A plug-in card must be earthed to the sheet-metal bay it slides into, and the gap between them closed to radio waves. Six of these parts do that on each card, or 360,000 a year.
- Each sits on the edge of a 1 mm steel sheet. The land it grips is 8 mm long, from a slot (1.5 mm wide, 10.4 mm long) to the sheet's free edge.
- The bay's wall passes 1.6 mm above the sheet. The part should press on it with over 0.5 N.
- The card slides in and out along the 8 mm direction; nothing may catch or come off.
- It is fitted by hand or a simple tool, without fasteners.

Contact has to survive sliding and scatter in the gap, so the part is an arch that stands 2.3 mm proud when free and is pressed 0.7 mm by the bay. Its flanks slope at 45 degrees, which lets the wall ride up from either direction.

Stainless spring steel 301, 0.08 mm thick, is supple enough for that stroke and does not rust. A progressive die forms it, with the tight bends at 0.32 mm, four times the thickness.

The flanks bear on both edges of the land, and both ends hook under the sheet with 0.05 mm of squeeze. The rear foot is 2.5 mm long and goes on first; the front hooks are only 0.7 mm, so they snap through the slot.

A 0.4 mm slit makes two leaves, each 4.8 mm wide, joined only at the rear foot. Each finds its own contact. The force remains to be measured.

CAD program (CadQuery, mm):

```python
"""Bay spring. Two arched leaves. Their 45 degree flanks bear on the edges of a land of the sheet, y = 0 to CLIP_L, and both ends hook under it."""

from math import cos, radians
import cadquery as cq

T = 1
CLIP_W = 10
CLIP_L = 8
CLIP_CROWN = 4.3
CLIP_T, CLIP_R, CLIP_HOOK, CLIP_FOOT, CLIP_GRIP = 0.08, 0.32, 0.7, 2.5, 0.05

out, under, rise = CLIP_R + 1.5 * CLIP_T, CLIP_GRIP - T - CLIP_T / 2, CLIP_T * cos(radians(45))


def block(skin, radius, crown):
    """The arch as a full block, its faces a distance skin outside the middle of the sheet."""
    low, high = -out - skin, CLIP_L + out + skin
    flank = rise + skin / cos(radians(45))
    return (
        cq.Workplane("YZ")
        .polyline([(low, under - skin), (low, flank + low), (CLIP_L / 2, flank + CLIP_L / 2),
                   (high, flank + low), (high, under - skin)])
        .close()
        .extrude(CLIP_W / 2, both=True)
        .edges("|X and (not >Z)").fillet(radius)
        .edges(">Z").fillet(crown)
    )


p = block(CLIP_T / 2, CLIP_R + CLIP_T, CLIP_CROWN + CLIP_T).cut(block(-CLIP_T / 2, CLIP_R, CLIP_CROWN))

# the gap between the hook and the foot
gap = CLIP_L - CLIP_FOOT - CLIP_HOOK
p = p.cut(cq.Workplane("XY", origin=(0, CLIP_HOOK + gap / 2, under)).box(CLIP_W + 2, gap, 4 * CLIP_T))

# the slot between the leaves, which stay joined at the foot
slot = cq.Workplane("XY", origin=(0, -1, -T / 2))
p = p.cut(slot.box(0.4, CLIP_L + 2, CLIP_L, centered=(True, False, False)))
p = p.cut(slot.box(0.4, 4, 2 * T))

result = p
```
